Wanted: the bush that guides a hydraulic counterbalance's rod and holds its seal in.

- Datum: the front face of the steel cylinder head, on the rod's axis.
- Rod: 32 mm, hard chromed, 211 mm stroke, up to 0.34 m/s.
- Inward from the datum, the head has a 56 mm recess 13 mm deep, then a 42 mm bore 12.5 mm deeper. At its bottom stands a 7 mm long lip seal for 215 bar.
- A 20 mm thick steel plate with a 49 mm hole is screwed onto the datum face afterwards.
- Outside the plate, a rubber bellows grips this piece. Its collar is 48 mm in bore and 10 mm wide, with an inner bead 4 mm wide and 1 mm high, 3 mm from the plate.
- A bought wiper, 32 × 40 × 4 mm, must keep dust off the rod.
- 400 a year.

The bush rubs on chrome, backs a seal at 215 bar and carries a bellows. Phosphor bronze runs well on the rod and is strong enough; it is turned from bar.

- **Guide:** 32.08 mm bore over 46 mm. The 0.04 mm gap each side keeps the seal from being squeezed out, and the seal's heel rests on a square face.
- **Spigot:** 41.97 mm, 5 mm long, which leaves the seal 0.5 mm of play.
- **Collar:** 55.6 × 13 mm, flush with the head, so the plate traps it without screws. Oil pushes it out with 21.5 × 581 mm² = 12.5 kN, about 23 MPa where it meets the plate.
- **Nose:** 48 mm, 32 mm long. It passes through the plate and stands 12 mm out for the bellows' collar, with a 4 × 1 mm groove for the bead.
- **Wiper:** a 40 mm recess, 4 mm deep, in the outer end.

The model, in OpenSCAD:

```openscad
// Rod gland. z runs outward along the rod's axis from the face that backs the seal; the datum, the head's front face, is at z = 18.

$fn = 96;

LEAD_IN = 0.8;  // chamfer on the nose's outer edge
CAN_PLATE = 20;
ROD_D = 32;
GLAND_D = 42;
GLAND_L = 18;
GLAND_NOSE = 48;
GLAND_NOSE_L = 32;
GLAND_COLLAR = [56, 13];  // diameter, length
WIPER = [40, 4];  // diameter, depth
// groove for the bead in the bellows' collar: distance from the plate, width, depth
BEAD_AT = 3;
BEAD_W = 4;
BEAD_H = 1;

// edges broken by only 0.2 outside and 0.15 in the bore back the seal's heel
HEEL_OUTER = 0.2;
HEEL_BORE = 0.15;
WIPER_LEAD_IN = 0.5;

body_r = (GLAND_D - 0.03) / 2;
collar_r = (GLAND_COLLAR[0] - 0.4) / 2;
nose_r = GLAND_NOSE / 2;
bore_r = (ROD_D + 0.08) / 2;
wiper_r = WIPER[0] / 2;
length = GLAND_L + GLAND_NOSE_L;

// (radius, z) section of the gland
module gland_section() {
    polygon([
        // outside, z rising
        [body_r - HEEL_OUTER, 0],
        [body_r, HEEL_OUTER],
        [body_r, GLAND_L - GLAND_COLLAR[1]],
        [collar_r, GLAND_L - GLAND_COLLAR[1]],
        [collar_r, GLAND_L],
        [nose_r, GLAND_L],
        [nose_r, length - LEAD_IN],
        [nose_r - LEAD_IN, length],
        // bore, z falling
        [wiper_r + WIPER_LEAD_IN, length],
        [wiper_r, length - WIPER_LEAD_IN],
        [wiper_r, length - WIPER[1]],
        [bore_r, length - WIPER[1]],
        [bore_r, HEEL_BORE],
        [bore_r + HEEL_BORE, 0]
    ]);
}

module groove_section() {
    translate([nose_r - BEAD_H, GLAND_L + CAN_PLATE + BEAD_AT])
        square([BEAD_H + 1, BEAD_W]);
}

rotate_extrude()
    difference() {
        gland_section();
        groove_section();
    }
```
